A drone's seed tubes are set to their angles by a bar made of two upright aluminium strips, 26 mm high, 2 mm thick and 38 mm apart. This piece closes one end of the bar and hangs it from a bracket.

Take the middle of the strips' end edges as datum. Each strip has two holes for 2.9 x 13 mm screws, 6 mm in from the end and 7 mm above and below the middle. The bracket's face touches the bar's end. It has a pocket there, 16.4 mm wide, 12.4 mm high and 6.5 mm deep, centred on the datum, and a 4.2 mm thread-forming screw comes through it along the bar and reaches 7 mm past the end. The nearest seed tube's fitting stays 14 mm away from the end. Swaying tubes load the joint with about 25 N and try to roll the bar. 60 a year, outdoors.

The strips must stay 38 mm apart and the bar must not roll, yet only one screw holds it to the bracket. I print a solid block in PA12, 38 mm wide, 26 mm high and 12 mm thick, so that it spaces the strips and ends flush with them.

A tongue of 16 x 12 mm, 6 mm long, enters the bracket's pocket with 0.2 mm of play a side. It takes the rolling, so the screw only has to pull.

That screw runs in a 3.3 mm pilot through tongue and block, and so bites over 13 mm. The strips' screws share two 2.3 mm pilots that go right across. Each screw has 11 mm in the nylon, and those from opposite sides do not meet in 38 mm.

The model, in CadQuery:

```python
"""Bar block. x runs along the bar from the middle of its length, and z up; the brief's datum lies at (193, 0, 3)."""

import cadquery as cq

BAR_L = 386
BAR_H = 26
BAR_GAP = 38
BAR_BLOCK = 12
BAR_SCREWS = (-4, 10)
BAR_RISE = 3
PILOT = {2.2: 1.7, 2.9: 2.3, 3.5: 2.8, 4.2: 3.3}  # holes for thread-forming screws

x0, x1 = BAR_L / 2 - BAR_BLOCK, BAR_L / 2

end = (
    cq.Workplane("YZ", origin=(x0, 0, BAR_RISE))
    .rect(BAR_GAP, BAR_H)
    .extrude(BAR_BLOCK)
    .edges("|X")
    .fillet(1)
)
end = end.union(cq.Workplane("YZ", origin=(x1, 0, BAR_RISE)).rect(16, 12).extrude(6))
end = (
    end.faces(">Y")
    .workplane(origin=((x0 + x1) / 2, 0, 0))
    .pushPoints([(0, z) for z in BAR_SCREWS])
    .hole(PILOT[2.9])
)
end = end.faces(">X").workplane(origin=(0, 0, BAR_RISE)).hole(PILOT[4.2])

result = end
```
